- The user turns this wheel back by 30° to open a hoist's brake and run the unloaded chain through. It also houses the spring that closes the brake.
- Datum: the front face of the brake nut, 59.6 mm across, on which it is mounted. The nut has three M5 threads, 19.5 mm from the axis at 105°, 195° and 285°.
- Spring: up to 58.9 mm across; one leg enters the nut 26.25 mm from the axis at 180°.
- A holder on the shaft, 59 mm across, lies 14 to 16.5 mm above the datum. Its grip bar rises to 25.5 mm.
- A cam on the shaft passes through to the nut: 26 mm round, with an arm 14 mm wide reaching 24 mm. Relative to the wheel it swings from -30° to +60°.
- The wheel travels along the axis with the nut, 16 mm a turn: 1.3 mm outward as the brake opens (cam at -30°), 2.2 mm inward as the brake's two discs wear from 3.6 to 2.5 mm each (cam at +49.5°), and 2.7 mm inward at the end of the swing (cam at +60°). The heights given here are for new discs and a shut brake.
- The hoist's lever surrounds the nut with a 60 mm hole. Its face lies 2.5 mm behind the datum.
- Nearby bolt heads and a selector knob come within 38.8 mm of the axis.
- Spring torque: up to 460 N mm.
- Rain, dust, cold hands; 6,000 a year.

The wheel is both a grip and a spring housing, so I make it a cup. With its openings and finger scallops it is one die casting in A380, powder-coated against rain.

The bore is 60 mm, for the unwound spring. The cup is 27.5 mm high, so with new discs the grip bar sits 2 mm below its edge; at full wear it stands 0.2 mm above. The side wall is about 3.5 mm thick and the floor 3 mm, with 2 mm left at the corner between them, where the underside is raised.

The outside starts 67 mm across, 1 mm above the nut's face, and ends in a rim 73.6 mm across and 9 mm high, inside the 38.8 mm radius left by the bolt heads. Ten scallops, 1.8 mm deep, keep wet fingers from slipping. At the rim, the spring's 460 N mm takes only 12.5 N.

The die parts at the rim's lower edge. The cup tapers one way from there and the rim the other, so no slides are needed.

The floor is cut out for the cam's swing, with 5.5 mm holes for the screws and the spring's leg. The cut-out clears the cam's round and the middle of its tip by 1 mm, the tip's corners, rounded to 4 mm, by 0.8 mm, and the sides of the arm by 1 mm at -30° and +60°. With no gap there, the wheel with its coat would stop the cam before the swing is complete.

Outside a circle 59 mm across, the underside is raised 1 mm. A flat one would come within 0.3 mm of the lever's face at full wear. With discs left in beyond that, it would run 0.2 mm into the face by +60°, and could keep the brake from closing. The raised one clears the face by 1.3 mm at full wear and by 0.8 mm at +60°, where the middle dips 0.2 mm into the lever's 60 mm hole.

The part in build123d (millimetres):

```python
"""Handwheel. A scalloped cup, which houses the freewheel spring."""

from math import cos, hypot, radians, sin
from build123d import *

UP = (Align.CENTER, Align.CENTER, Align.MIN)
BAR_ANGLE = 35
BRAKE_OPEN = 30
WEAR_TURN = 60
CAM_R = 13
CAM_REACH = 24
CAM_W = 14
FREE_COIL_R = 26
FREE_BEND = 3.6
LEG_R = hypot(FREE_COIL_R, FREE_BEND)
HANDWHEEL_R, RIM_R, HANDWHEEL_L, RIM_L, HANDWHEEL_BORE, HANDWHEEL_FLOOR, SCALLOPS = 33.5, 36.8, 27.5, 9, 60, 3, 10
SCREW_R = 19.5
SCREW_ANGLES = (105, 195, 285)
SEAT_R, RELIEF = 29.5, 1  # outside its seat on the nut, the underside is raised to clear the lever


def polar(r, angle, at=(0, 0)):
    return at[0] + r * cos(radians(angle)), at[1] + r * sin(radians(angle))


def outline(corners):
    """A face from corners (x, y) or (x, y, radius)."""
    with BuildSketch() as face:
        with BuildLine():
            Polyline([c[:2] for c in corners], close=True)
        make_face()
        for x, y, r in (c for c in corners if len(c) == 3):
            fillet(face.vertices().sort_by_distance((x, y, 0))[0], r)
    return face.sketch


def turned(profile):
    """A round body about z from corners (r, z)."""
    with BuildPart() as body:
        with BuildSketch(Plane.XZ):
            add(outline(profile))
        revolve()
    return body.part


SCREWS = [polar(SCREW_R, a) for a in SCREW_ANGLES]


def cam_room():
    """What the stop cam sweeps while the brake opens, and while the discs wear, with about 1 mm to spare all round."""
    opened, worn = polar(CAM_W / 2 + 1, -BRAKE_OPEN - 90), polar(CAM_W / 2 + 1, WEAR_TURN + 90)
    with BuildSketch() as room:
        Polygon((0, 0), opened, polar(60, -BRAKE_OPEN, opened), polar(60, WEAR_TURN, worn), worn, align=None)
        Circle(CAM_REACH + 1, mode=Mode.INTERSECT)
        Circle(CAM_R + 1)
        fillet([v for v in room.vertices() if abs(v.Y) > 1], 3.2)
    return room.sketch


step, bore = HANDWHEEL_L - RIM_L, HANDWHEEL_BORE / 2
with BuildPart() as wheel:
    add(turned([(0, 0), (SEAT_R, 0), (SEAT_R, RELIEF), (HANDWHEEL_R, RELIEF, 1.5), (HANDWHEEL_R + 0.7, step), (RIM_R, step), (RIM_R - 0.2, HANDWHEEL_L, 1), (bore + 0.8, HANDWHEEL_L, 1), (bore, HANDWHEEL_FLOOR, 1), (0, HANDWHEEL_FLOOR)]))
    with Locations((0, 0, step)), PolarLocations(RIM_R + 12.2, SCALLOPS, 180 / SCALLOPS - BAR_ANGLE):
        Cone(14, 14.3, RIM_L, align=UP, mode=Mode.SUBTRACT)
    with Locations((0, 0, HANDWHEEL_L)), PolarLocations(RIM_R - 2, 2, -BAR_ANGLE):
        Box(12, 6, 1.6, mode=Mode.SUBTRACT)  # index notches
    with BuildSketch():
        add(cam_room())
        with Locations(*SCREWS, (-LEG_R, 0)):
            Circle(2.75)
    extrude(amount=HANDWHEEL_FLOOR, mode=Mode.SUBTRACT)

result = wheel.part
```
